- Takes the play out of an encoder coupling by pushing a plastic tongue against one side of its slot.
- Tongue: 13.6 long, 2.45 thick, straight for 2.6 of its height; the two corners on the spring's side have a 1 mm radius.
- Slot: 3 wide, in a metal end 15 across.
- Push: about 5 N at the middle of the tongue.
- It has to stay on the tongue by itself during assembly, and slide by hundredths of a millimetre each turn, up to 3,000 r/min, at about 105 °C.
- 60,000 a year, two in each motor.

Only 3 - 2.45 = 0.55 mm is free beside the tongue, so the spring is a thin bowed leaf: 0.25 strip that rises 0.3 in the middle once fitted.

As a beam 2.4 wide on a span of 11.4, it has a stiffness of 48 × 190,000 × 0.0031 / 11.4³ = 19 N/mm. So 5 N takes about 0.26 mm of flattening, at some 570 MPa, and the free leaf is bowed higher by that much. Hard-rolled 301 stands that, and does not rust.

It is blanked from strip and formed on a multi-slide. Two 1 mm legs hook round the tongue's ends; they stand 13.4 apart inside, so they grip its 13.6. The crown has a radius of about 20 mm where it rubs on the slot. The 2.4 width stays within the tongue's straight height.

CAD program (CadQuery, mm):

```python
"""Tongue spring. A bowed leaf, whose legs clip over the tongue's ends.
The crown is drawn as it sits in the slot. Form the free leaf about 0.26 higher there, or it won't push."""

import math
import cadquery as cq

SLOT_W = 3
TONGUE_L = 13.6
TONGUE_T = 2.45
TONGUE_R = 1
LEAF_T = 0.25
LEAF_W = 2.4
LEAF_LEG = 1
LEAF_CROWN_R = 20
LEAF_GRIP = 0.1


def slope(length, angle):
    return length * math.tan(math.radians(angle))


def prism(points, height):
    """A prism through corners (x, y), or (x, y, radius) where the corner is rounded."""
    body = cq.Workplane("XY").polyline([p[:2] for p in points]).close().extrude(height)
    for radius in sorted({p[2] for p in points if len(p) > 2}):
        spots = [p[:2] for p in points if p[2:] == (radius,)]
        body = (
            body.edges("|Z")
            .filter(lambda e: any(math.dist((e.Center().x, e.Center().y), p) < 1e-6 for p in spots))
            .fillet(radius)
        )
    return body


TONGUE_BACK = TONGUE_T - SLOT_W / 2
LEAF_CORNER = (TONGUE_L / 2 - TONGUE_R - LEAF_GRIP, TONGUE_BACK - TONGUE_R)
LEAF_SLOPE = math.degrees(math.atan((SLOT_W / 2 - TONGUE_BACK - LEAF_T) / (LEAF_CORNER[0] - 0.5)))


def leaf_corners(out):
    """The tongue spring's face that lies out beyond its inside."""
    (x, y), r = LEAF_CORNER, TONGUE_R + out
    knee = y + slope(r, 45 - LEAF_SLOPE / 2)
    half = [(x + r, y - LEAF_LEG), (x + r, knee, r)]
    return [*half, (0, knee + slope(x + r, LEAF_SLOPE), LEAF_CROWN_R + out), *[(-p[0], *p[1:]) for p in half[::-1]]]


result = prism([*leaf_corners(0), *leaf_corners(LEAF_T)[::-1]], LEAF_W)
```
